This jaw joins one meter blade to a cable lug in a 600 V, 200 A outdoor socket. Seen from the front, positions run right from the blade's middle plane, up from its centre, and out from the insulating block.

- Blade: 19 mm high, 2.4 mm thick, tip 61 mm out.
- A moving contact, 23.4 mm across its ears, pivots on a 3 mm pin 10.25 mm right and 53 mm out. It clamps the blade 67 mm out with 190 N but carries no current. Its spring, 8.8 mm in the bore, pushes off the jaw 25 mm out.
- A bypass blade turns about an axis 36 mm down and 33 mm out, reaching 38 mm. It wipes onto the jaw in a plane 19.65 mm right, pressed there with 168 N, 32 mm out.
- M8 lug bolt: 14.65 mm right, 43.5 mm up. The lug, 29 mm wide and 30 mm high, is centred on it. Its 2 mm heel hooks over the plate's right edge, with its inner side 27.15 mm right.
- M4 screws from behind: 9.15 mm right, at -1.5 and 18 mm up.
- At most 3.5 A/mm², running warm.
- 60,000 a year.

Any joint between lug and blade would carry 200 A and heat up, so the jaw is one stamped and folded piece: terminal plate, fixed face, two wings and bypass tab. The copper is 4 mm thick. At its root the face is 19.2 mm wide, so 200 / (19.2 x 4) = 2.6 A/mm².

The terminal plate sets this thickness, at its upper M4 hole. Between the hole and the slot beside the face 7.8 mm is left, and between the hole and the notch beside the bypass tab 5.9 mm; the collar adds 4 mm². That makes 13.7 x 4 + 4 = 59 mm² and 3.4 A/mm². Copper of 3 mm, with a collar of 3 mm², would leave 13.7 x 3 + 3 = 44 mm² and 4.5 A/mm², 30% too much.

The contact faces and the gap between the wings are where 3 mm copper would have them, so the fourth millimetre lies behind them, and the designers of the neighbours are asked to make room. The block's recess goes 1 mm deeper, and 1 mm wider behind the face and the tab. The pivot pin grows by 2 mm. On three jaws this pin also holds a post for the shield in front. The post's lip goes 1 mm further back, and its foot 1 mm further from the blade's centre. Its shank stays, as 1 mm further from the centre it would cut 0.5 mm into the clip on the lower middle lug. Instead the wall of its pocket in the shield gets a flat beside the wing, up to 1 mm deep, or it would cut up to 0.8 mm into the wing. About 1.2 mm of that wall is left. The left jaw takes the same copper.

The bypass tab is bent by 168 N acting 27 mm above its fold: 168 x 27 / (29.6 x 4² / 6) = 57 N/mm². Chromium copper holds that when warm, where pure copper would slowly relax. Hard, it could crack over inside bends of only 2.4 mm, so the jaw is folded soft and hardened by ageing before it is tinned. Tin protects the contact faces.

The face stands 0.15 mm back from the blade, so an entering blade is not forced against it. The clamp then draws the face to the blade, and the root bends. At about 355 N/mm that takes 53 N of the 190 N. Its top flares 2.1 mm as a lead-in.

The wings stand 24 mm apart, 0.3 mm clear of each ear, and hold the pivot pin. An 8 mm peg pushed out of the face centres the spring. Raised collars give the M4 threads 5 mm of depth.

The model, in FreeCAD:

```python
"""Right jaw. x runs right from the fixed face, which is 1.35 left of the blade's middle plane; y runs up from the blade's centre; z runs out from the terminal plate's front, which is 3 out from the block; the plate is sunk 1 into it."""

import math

import FreeCAD as App
import Part
from FreeCAD import Vector

PLATE_T = 4  # 3 would carry 4.5 A/mm² past the upper plate screw
PLATE_R = 2.4
PLATE_SCREWS = [(10.5, -1.5), (10.5, 18)]
PLATE_COLLAR = 1
JAW_W, JAW_H, WING, WING_H, WING_Z = 24, 71.5, 15.8, 68, (4, 56)  # the wings hang on the face between these heights, below the meter blade's tip
WING_Y, JAW_OUT, FACE_Y = (JAW_W + PLATE_T) / 2, JAW_W / 2 + PLATE_T, JAW_W / 2 - PLATE_R
FLARE_Z, FLARE = 66.5, 2.1  # lead-in of the fixed face, bent instead of coined
TAB_X, TAB_Y, TAB_H = 21, (-13, 20), 47  # bypass contact
PIVOT_X = 11.6
PIVOT_Z = 50
PIVOT_D = 3
SPRING_Z = 22
PEG_D = 8
PEG_H = 1.5
LUG_X = 16
LUG_Y = 43.5
LUG_W = 29
LUG_L = 30
HEEL_W = 2
PAD = LUG_W / 2 - HEEL_W - 0.2


def strip(points, t, r):
    """Section of a sheet t thick, bent along its middle line with inside radius r."""
    points = [Vector(px, py, 0) for px, py in points]
    ways = [(b - a).normalize() for a, b in zip(points, points[1:])]
    left, right = [], []
    for p, a, b in zip(points, ways[:1] + ways, ways + ways[-1:]):
        side = Vector(-a.y - b.y, a.x + b.x, 0) * (t / 2 / (1 + a.dot(b)))
        turn = a.cross(b).z
        if abs(turn) < 1e-9:
            radii = 0, 0
        else:
            radii = (r, r + t) if turn > 0 else (r + t, r)
        left.append((p.x + side.x, p.y + side.y, radii[0]))
        right.append((p.x - side.x, p.y - side.y, radii[1]))
    return rounded(*left, *reversed(right))


def rounded(*corners):
    """Polygon from corners (x, y) or (x, y, radius)."""
    points = [Vector(c[0], c[1], 0) for c in corners]
    edges, ends = [], []
    for i, c in enumerate(corners):
        p, r = points[i], c[2] if len(c) == 3 else 0
        if not r:
            ends.append((p, p))
            continue
        u = (points[i - 1] - p).normalize()
        w = (points[(i + 1) % len(points)] - p).normalize()
        half = u.getAngle(w) / 2
        start, end = p + u * (r / math.tan(half)), p + w * (r / math.tan(half))
        middle = p + (u + w).normalize() * (r / math.sin(half) - r)
        ends.append((start, end))
        edges.append((i, Part.Arc(start, middle, end).toShape()))
    arcs = dict(edges)
    outline = []
    for i, (start, end) in enumerate(ends):
        if i in arcs:
            outline.append(arcs[i])
        following = ends[(i + 1) % len(ends)][0]
        if end.distanceToPoint(following) > 1e-6:
            outline.append(Part.LineSegment(end, following).toShape())
    return Part.Face(Part.Wire(outline))


def both(face, v):
    """Face extruded by v to each side."""
    return face.translated(v * -1).extrude(v * 2)


def upright(face, d):
    """Profile (x, z) extruded by d to each side along y."""
    return both(face.rotated(Vector(0, 0, 0), Vector(1, 0, 0), 90), Vector(0, d, 0))


def halfshear(body, centre, out, d, h, t):
    """Round peg pushed out of a face of a sheet t thick, with its pit behind."""
    pit = Part.makeCylinder(d / 2, h, centre - out * t, out)
    peg = Part.makeCylinder(d / 2, h, centre, out)
    return body.cut(pit).fuse(peg)


def handed(hand, *corners):
    return rounded(*[(x, hand * y, *r) for x, y, *r in corners])


def plate_plan(hand, face=-PLATE_T, tab=TAB_X + PLATE_T):
    """A jaw's foot and terminal plate seen from the front, between x = face and x = tab; hand is the way to its lug."""
    root, back, relief, end, y1 = TAB_X - PLATE_R - 0.5, -1, FACE_Y + 3.2, LUG_Y + LUG_L / 2, TAB_Y[1]
    return handed(hand, (face, -FACE_Y), (tab, -FACE_Y), (tab, y1), (root, y1), (root, y1 + 3.5, 1.5),
                  (LUG_X + PAD, y1 + 3.5, 2), (LUG_X + PAD, end, 2), (back, end, 2), (back, relief, 1.5), (PLATE_R + 0.5, relief, 1.5), (PLATE_R + 0.5, FACE_Y), (face, FACE_Y))


hand = 1

x, mid, (y0, y1), (low, high) = TAB_X + PLATE_T / 2, -PLATE_T / 2, TAB_Y, WING_Z

wings = strip([(WING, -WING_Y), (mid, -WING_Y), (mid, WING_Y), (WING, WING_Y)], PLATE_T, PLATE_R).extrude(Vector(0, 0, WING_H))
wings = wings.common(upright(
    rounded((-PLATE_T, low), (8, low, 2), (WING, PIVOT_Z - 5, 5), (WING, PIVOT_Z + 5, 5), (8, WING_H, 1.5), (PLATE_R, WING_H, 1.5), (PLATE_R, high), (-PLATE_T, high)),
    JAW_OUT))
wings = wings.cut(Part.makeCylinder(PIVOT_D / 2 + 0.05, 2 * JAW_OUT, Vector(PIVOT_X, -JAW_OUT, PIVOT_Z), Vector(0, 1, 0)))

# the tab that the bypass blade wipes onto
tab = upright(strip([(WING, mid), (x, mid), (x, TAB_H)], PLATE_T, PLATE_R), y1)
outline = handed(hand, (-PLATE_T, -FACE_Y), (5, -FACE_Y, 3), (12, y0, 3), (TAB_H, y0, 2), (TAB_H, 4, 4), (15, y1, 5), (-PLATE_T, y1))
outline = outline.rotated(Vector(0, 0, 0), Vector(0, 1, 0), -90)  # drawn as (z, y)
tab = tab.common(both(outline, Vector(TAB_X + PLATE_T, 0, 0)))

# the face that the meter's blade is clamped to
face = upright(strip([(WING, mid), (mid, mid), (mid, FLARE_Z), (mid - FLARE, JAW_H)], PLATE_T, PLATE_R), FACE_Y)

whole = tab.fuse(face).fuse(wings)
whole = halfshear(whole, Vector(0, 0, SPRING_Z), Vector(1, 0, 0), PEG_D, PEG_H, PLATE_T)
whole = whole.fuse(plate_plan(hand, PLATE_R, TAB_X - PLATE_R).extrude(Vector(0, 0, -PLATE_T)))
for sx, sy in PLATE_SCREWS:  # tapped M4 collars
    whole = whole.fuse(Part.makeCylinder((4 + PLATE_T) / 2, PLATE_COLLAR, Vector(sx, hand * sy, 0)))
    whole = whole.cut(Part.makeCylinder(2, PLATE_T + PLATE_COLLAR, Vector(sx, hand * sy, -PLATE_T)))
whole = whole.cut(Part.makeCylinder(4.2, PLATE_T, Vector(LUG_X, hand * LUG_Y, -PLATE_T)))

result = whole.removeSplitter()
Part.show(result)
```
